This axle drives a roller brush: a toothed-belt pulley turns it outside the housing, and it turns the brush core inside. Positions in mm run outward from the inner face of the bearing between them.

- Core: bore 25, ends at −1; M8 cross bolt at −41.
- Bearing: bore 15, from 0 to 14, its ring locked to the axle by a set screw. This end fixes the brush lengthwise.
- Two plates from 14 to 20, with 17 mm holes.
- Pulley: bore 15, from 22 to 50, for a 5 × 5 × 20 key centred at 33. The belt's middle is at 40.
- A guard's inside stands at 54.
- Torque 5 N m, 10 N m peak, at 300 rpm; the belt then pulls 420 N.
- The brush slides off when serviced.
- Water and detergent, 240 a year.

Bending from the belt is the load to check. The pull acts 33 mm outside the bearing's middle, so 420 × 33 = 13.9 N m. A 15 mm shaft has 331 mm³, which gives 42 N/mm², and the peak torque adds 15 N/mm² in shear. 303 stainless takes that with room for the belt's pretension, so the journal can stay at the bearing's size right out to the pulley.

The axle steps up to 24.9 mm at zero. This shoulder meets the bearing ring and sets the brush's place, and the set screw then holds it. The thick end reaches to −60 in the core, past the cross bolt that passes on the torque. Its slight play lets the core slide off.

The shaft ends flush with the pulley at 50, 4 mm inside the guard. I turn it from bar at both ends, then mill one round-ended keyway, 3 mm deep.

The part in CadQuery (millimetres):

```python
"""Long brush axle."""

import cadquery as cq

CLEAR = {3: 3.2, 4: 4.5, 5: 5.5, 6: 6.6, 8: 8.4}
KEY_DEPTH = {5: (3, 2.3), 6: (3.5, 2.8)}  # DIN 6885: in the shaft, in the hub
SLIP = 0.02
CORE_BORE = 25
CROSS_BOLT_Y = 560
HOOD_Y = 618
END_T = 3
BEARING_H = 14
PULLEY_Y = 623
PULLEY_L = 28
EDGE = 0.5  # lead-in on every edge that stands out


def keyseat(d, width, length, z):
    """A round-ended keyway in a shaft along z."""
    floor = cq.Plane(origin=(d / 2 - KEY_DEPTH[width][0], 0, z), xDir=(0, 0, 1), normal=(1, 0, 0))
    return cq.Workplane(floor).slot2D(length, width).extrude(width)


AXLE_SHOULDER = HOOD_Y - END_T - BEARING_H
LONG_AXLE_KEY = (15, 5, 20, PULLEY_Y + 11 - AXLE_SHOULDER)

core_r = (CORE_BORE - 0.1) / 2
journal_r = (15 - SLIP) / 2
bottom = -60
top = PULLEY_Y + PULLEY_L - AXLE_SHOULDER

# (radius, z)
profile = [
    (0, bottom),
    (core_r - EDGE, bottom),
    (core_r, bottom + EDGE),
    (core_r, -EDGE),
    (core_r - EDGE, 0),
    (journal_r, 0),
    (journal_r, top - EDGE),
    (journal_r - EDGE, top),
    (0, top),
]

cross_bolt = (
    cq.Workplane("YZ", origin=(0, 0, CROSS_BOLT_Y - AXLE_SHOULDER))
    .circle(CLEAR[8] / 2)
    .extrude(CORE_BORE, both=True)
)

result = (
    cq.Workplane("XZ")
    .polyline(profile)
    .close()
    .revolve(360, (0, 0, 0), (0, 1, 0))
    .cut(cross_bolt)
    .cut(keyseat(*LONG_AXLE_KEY))
)
```
